- Closes the lower end of a motor cage on a toy quadcopter and keeps the motor from dropping out. It must come off by hand for a motor change.
- Datum: the lower end face of the motor can, 7 mm across. Only the can's outer 0.5 mm is rim; the end cap inside it is sunk 0.4 mm.
- Four plastic fingers surround the can and end 2.2 mm below the datum. They measure 9.8 mm outside (9.4 mm at their tips) and 8.3 mm inside. A rib inside each finger grips the upper 6 mm of the can and stands 0.1 mm clear of it at the datum.
- Four slots, each 2.15 mm wide and 90° apart, part the fingers.
- Two leads of 0.65 mm come down one slot, turn with a 2 mm radius and rise to the can's end.
- At the datum's level the cage steps out to 10.2 mm.
- Load: about 25 N downward when a propeller is pressed onto the shaft, shared with the cage's own grip on the can.
- The floor is 17 mm below the datum.
- Yearly need: 400,000.

The cap has to hold without screws and come off by hand, so it is a soft cup that stretches over the fingers. I mould it in TPE. Its 9.2 mm bore is 0.6 mm under the fingers' 9.8 mm, and the squeeze also draws them onto the can. The mouth opens to 9.5 mm, so it starts easily over the 9.4 mm tips.

The cup is 3.2 mm high and 10.7 mm across, with a floor of 0.9 mm. That leaves 0.1 mm under the finger ends.

Two ribs, 1.4 mm wide, stand on opposite sides. They enter two of the slots, which keeps the cap from turning, and reach up to the can's rim to carry it. The space between them is left free for the leads to turn in.

The rim bears on the ribs over a small area only, 2 × 1.4 × 0.5 = 1.4 mm². The whole 25 N would put 18 MPa on it, which squashes a soft TPE, and a support under the cap doesn't change that. The cap should therefore be off while a propeller is pressed on, and the can's rim held from below by a tube, 6.9 mm outside and 6 mm inside, with a 2 mm slit for the leads. How much of that load the cage's grip takes with the cap on is still to be tested.

The part in FreeCAD (millimetres):

```python
"""Motor cap. Stretched over the cage's fingers, it draws them onto the can; two ribs key into the slots on either side of the leads' slot and carry the can's rim.

The origin is on the axis at the cap's underside, 3.2 mm below the can's end face; z points up to the can, and the leads come in along x.
"""

import FreeCAD as App
import Part
from FreeCAD import Vector

SIDES = (1, -1)
CAN_D = 7
CAN_L = 16
CAN_TOP_Z = 33
CAN_END_Z = CAN_TOP_Z - CAN_L
CAP_STRETCH = 0.6
WALL = 1
FINGER_D = 9.8
CAP_D, CAP_Z, CAP_FLOOR = 10.7, 13.8, 0.9

height, bore = CAN_END_Z - CAP_Z, FINGER_D - CAP_STRETCH

corner = Vector(0, CAP_D / 2 - 0.05, 0)
rim = Vector(0, CAP_D / 2, height)
half = Part.makePolygon([
    Vector(0, 0, 0),
    corner - Vector(0, 0.6, 0),
    corner + (rim - corner).normalize() * 0.6,
    rim,
    Vector(0, bore / 2 + 0.15, height),
    Vector(0, bore / 2, height - 0.3),
    Vector(0, bore / 2, CAP_FLOOR),
    Vector(0, 0, CAP_FLOOR),
    Vector(0, 0, 0),
])
cap = Part.Face(half).revolve(Vector(0, 0, 0), Vector(0, 0, 1), 360)

rib_w, rib_l = WALL + 0.4, 2.6
ribs = [Part.makeBox(rib_w, rib_l, height - CAP_FLOOR,
                     Vector(-rib_w / 2, s * CAN_D / 2 - rib_l / 2, CAP_FLOOR))
        for s in SIDES]

result = cap.multiFuse(ribs).removeSplitter()
Part.show(result)
```
